This propeller moves a small underwater vehicle up and down. It turns in a well 50 mm wide at its narrowest, at 3,300 rpm in either direction, with 0.065 N m continuously and 0.15 N m at peak, and should give about 6 N. It is carried by a steel sleeve on the shaft. Measured down from the sleeve's upper end, where a nut 11.1 mm across flats bears with about 1.2 kN, the sleeve is 8.6 mm across for 5 mm and 11.4 mm from there to its lower end at 24 mm, with a knurl between 6 and 16 mm. A fixed seal begins at 26 mm. The water may be fresh or salt and carries grit. One goes into each vehicle, 250 a year.

Twisted blades at 250 a year don't earn a mould, and at this size nylon powder printing makes them in one piece with the hub. PA12 takes up little water and bends rather than chips on grit.

Three blades reach 45 mm, which leaves at least 2.5 mm to the well. The pitch is 55 mm, so at 55 turns a second the blades advance at 3 m/s. Each blade section is a symmetrical lens with 1 mm round edges, because the propeller works both ways; the edges are also thick enough to print soundly.

The hub is 15 mm across and 23.5 mm long. It ends level with the sleeve below, and stays 2 mm off the seal. Its stepped bore is 0.15 mm larger than the sleeve all round, for epoxy on the knurl. The peak torque shears that bond by only 150 / (2π × 5.7² × 10) = 0.07 MPa. The nut should bear on the steel sleeve alone, but it also covers a ring of 35 mm² of the hub's upper end. Printing varies by some 0.2 mm, and on a hub flush with the sleeve, nylon (1,700 MPa) that stands only 0.1 mm proud takes 0.1 / 5 × 1,700 × 35 = 1,190 N, all of the nut's pull, then creeps and lets the nut go slack. So the hub's upper end is set back 0.5 mm from the sleeve's, which leaves some 0.3 mm under the nut when the print comes out long.

CAD program (CadQuery, mm):

```python
"""Vertical propeller."""

from math import cos, radians, sin, tan
import cadquery as cq

EDGE = 0.5  # radius in the corner of the sleeve's step
INSERT_DS = (8.6, 11.4)
INSERT_STEP = 5
BOND_GAP = 0.15
HUB_D = 15
HUB_SEAT = 24
HUB_DRAFT = 0.7
BLADE = [(0.1, -17, 43, 4.2), (0.25, -18, 43, 3.5), (0.42, -20, 41, 2.9), (0.6, -22, 34, 2.4), (0.84, -26, 20, 1.9), (1.08, -32, 2, 1.5)]
VERT_PROP = dict(diameter=45, pitch=55, hub=HUB_SEAT, middle=10, edge=1, gap=BOND_GAP, top=0.5)  # the hub's top is set back, so that the nut bears on the sleeve alone


def polar(r, angle):
    return r * cos(radians(angle)), r * sin(radians(angle))


def blade_chords(diameter, pitch, middle):
    """Each station's plane, with x along the chord between two points of the pitch helix; the chord's length; the thickness."""
    for k, (share, trailing, leading, thickness) in enumerate(BLADE):
        r = max(share * diameter / 2, 4 + 4 * k / 3)
        tail, nose = (cq.Vector(*polar(r, a), middle + a * pitch / 360) for a in (trailing, leading))
        plane = cq.Plane(origin=(tail + nose) * 0.5, xDir=nose - tail, normal=(*polar(1, (trailing + leading) / 2), 0))
        yield plane, (nose - tail).Length, thickness


def blade_section(plane, chord, thickness, edge):
    """A lens with round edges."""
    u, v = (chord - edge) / 2, edge / 2
    return (
        cq.Workplane(plane)
        .moveTo(-u, v)
        .threePointArc((0, thickness / 2), (u, v))
        .threePointArc((u + v * 0.9, 0), (u, -v))
        .threePointArc((0, -thickness / 2), (-u, -v))
        .threePointArc((-u - v * 0.9, 0), (-u, v))
        .close()
        .val()
    )


def make_propeller(diameter, pitch, hub, middle, edge, gap, top=0):
    """Three skewed blades with cut tips, round the steel sleeve. The nut lies on z = 0, the sleeve's upper end, and z points down in the vehicle."""
    sections = [blade_section(*station, edge) for station in blade_chords(diameter, pitch, middle)]
    blade = cq.Workplane(obj=cq.Solid.makeLoft(sections)).intersect(
        cq.Workplane("XY").circle(diameter / 2).extrude(hub)
    )

    outside = [(HUB_D / 2 - abs(z - middle) * tan(radians(HUB_DRAFT)), z) for z in (top, middle, hub)]
    propeller = (
        cq.Workplane("XZ")
        .polyline([(0, top), *outside, (0, hub)])
        .close()
        .revolve(360, (0, 0, 0), (0, 1, 0))
    )
    for angle in (0, 120, 240):
        propeller = propeller.union(blade.rotate((0, 0, 0), (0, 0, 1), angle))

    r0, r1 = (d / 2 + gap for d in INSERT_DS)
    sleeve = (
        cq.Workplane("XZ")
        .lineTo(r0, 0)
        .lineTo(r0, INSERT_STEP - EDGE)
        .tangentArcPoint((r0 + EDGE, INSERT_STEP), relative=False)
        .lineTo(r1 - 0.3, INSERT_STEP)
        .lineTo(r1, INSERT_STEP + 0.3)
        .lineTo(r1, HUB_SEAT)
        .lineTo(0, HUB_SEAT)
        .close()
        .revolve(360, (0, 0, 0), (0, 1, 0))
    )
    return propeller.cut(sleeve)


result = make_propeller(**VERT_PROP)
```
